A pool robot sweeps dirt toward its inlet with a brush in two halves. This is the working surface of one half.

It fits on a hard, smooth core, 130 mm long, whose radius falls evenly from 25.0 mm at the outer end to 23.7 mm at the inner end. A flange of radius 28 mm closes the outer end. The axis runs 40 mm above the pool floor, and the bay's nearest wall is 42.3 mm from the axis. The brush turns at about 108 rpm and takes up to 0.3 N m. It must not scratch a vinyl liner, must pass over grit and drain covers, and must be replaceable without glue. Chlorinated water, 5 to 35 °C. We need 60,000 a year.

Soft fins suit a liner better than bristles, and a moulded sleeve carries them all in one piece. TPE is injection moulded round a tapered mandrel, with four jaws outside.

The sleeve is 3 mm thick and half a millimetre smaller in radius than the core, so the core stretches it by 2 %. For a TPE of about 10 MPa stiffness and a wet friction of 0.3, that grips with about 3.5 N m, against the 0.3 N m of the load. No glue or key is needed.

Eight rows of fins reach a radius of 41 mm, or about 41.5 mm once the core stretches the sleeve. They then bend by 1.5 mm on the floor and clear the bay by 0.8 mm. They are 2.2 mm thick at the root and about 1.4 mm at the tip, so they give way over grit.

Slits divide each row into pieces of about 20 mm that bend one by one. In every second row the slits are shifted by half a piece, so the slits leave no strip unswept.

The part in CadQuery (millimetres):

```python
"""Brush skin. Drawn free: the core stretches it by 2 %.
The axis is z; the core's outer end lies at z = -6.5 and its inner end at z = -136.5."""

import math
import cadquery as cq

WALL, FINE = 2.5, 0.55  # usual wall; draft of ribs and bores
BRUSH_R = 41
BRUSH_OUT = -4.5
BRUSH_L = 132
CORE_R = 25
FINS = 8
FIN_PARTS = 6


def lean(height, draft=FINE):
    return abs(height) * math.tan(math.radians(draft))


def core_radius(z):
    return CORE_R - lean(z - BRUSH_OUT)


z0, z1 = BRUSH_OUT - BRUSH_L, BRUSH_OUT - 2
part = (z1 - z0) / FIN_PARTS
skin = (
    cq.Workplane("XZ")
    .polyline([
        (core_radius(z0) - 0.5, z0),
        (core_radius(z0) + WALL, z0),
        (core_radius(z1) + WALL, z1),
        (core_radius(z1) - 0.5, z1),
    ])
    .close()
    .revolve(360, (0, 0), (0, 1))
)
for k in range(FINS):
    slits = [z0 - 0.6, *[z0 + part * (n + 0.5 * (k % 2)) for n in range(1 - k % 2, FIN_PARTS)], z1 + 0.6]
    for a, b in zip(slits, slits[1:]):
        fin = (
            cq.Workplane("YZ", origin=(CORE_R + 0.6, 0, (a + b) / 2))
            .rect(2.2, b - a - 1.2)
            .extrude(BRUSH_R - CORE_R - 0.6, taper=1.5)
            .rotate((0, 0, 0), (0, 0, 1), 360 * k / FINS)
        )
        skin = skin.union(fin)

result = skin
```
